On the front of a tap's metal lever a 6 mm hole gives access to the grub screw. It needs a red cap that also serves as the temperature mark. The hole passes through a wall about 3.7 mm thick; the front face is flat but leans 1° from square to the hole's axis. Behind the wall there is free depth to about 9 mm from the face. The cap must go in by thumb, stay in through daily wiping with bathroom cleaners, and come out with a fingernail or blade when the lever is serviced. It carries no load and holds back no water pressure. 60,000 a year.

A soft cap can hold itself, so this is one TPE moulding in red, with no glue or clip. The head is 9 mm across and covers the hole by 1.5 mm all round. It is domed to 1.2 mm, with a thin rim a nail can get under.

The shank is 6.3 mm in a 6 mm hole, so it is squeezed by 0.3 mm and doesn't rattle. A 7 mm barb opens out just behind the wall. The shank is hollow, about 3.5 mm inside, so that it gives way as the barb passes the hole. It ends 5.6 mm behind the head, clear of the space's end.

The mould parts under the head. The barb is an undercut there, but the material is soft enough to be pulled out past it.

CAD program (OpenSCAD, mm):

```openscad
// Indicator plug. Origin: under the head. The soft shank is squeezed in the lever's hole, and its barb spreads behind the wall.

$fn = 96;

PLUG_D = 9;
PLUG_H = 1.2;
PLUG_HOLE = 6;
PLUG_TIGHT = 0.3;
PLUG_BORE = 3.5;
PLUG_GRIP = 4.1;
PLUG_BARB = 7;

shank = (PLUG_HOLE + PLUG_TIGHT) / 2;

// The domed top is a sphere centred on the axis
rim = PLUG_D / 2 - 0.1;
rise = PLUG_H / 2;
dome_r = (pow(rim, 2) + pow(rise, 2)) / (2 * rise);
dome_angle = asin(rim / dome_r);
dome_steps = 24;

// From the rim up to the axis
dome = [
    for (i = [dome_steps:-1:0])
        let (a = dome_angle * i / dome_steps)
        [dome_r * sin(a), PLUG_H - dome_r + dome_r * cos(a)]
];

rotate_extrude()
    polygon(concat([
        [0, 0],
        [PLUG_BORE / 2 - 0.1, 0],
        [PLUG_BORE / 2, -PLUG_GRIP - 1.5],
        [shank - 0.5, -PLUG_GRIP - 1.5],
        [PLUG_BARB / 2, -PLUG_GRIP - 0.2],
        [shank, -PLUG_GRIP + 0.2],
        [shank, 0],
        [PLUG_D / 2, 0],
    ], dome));
```
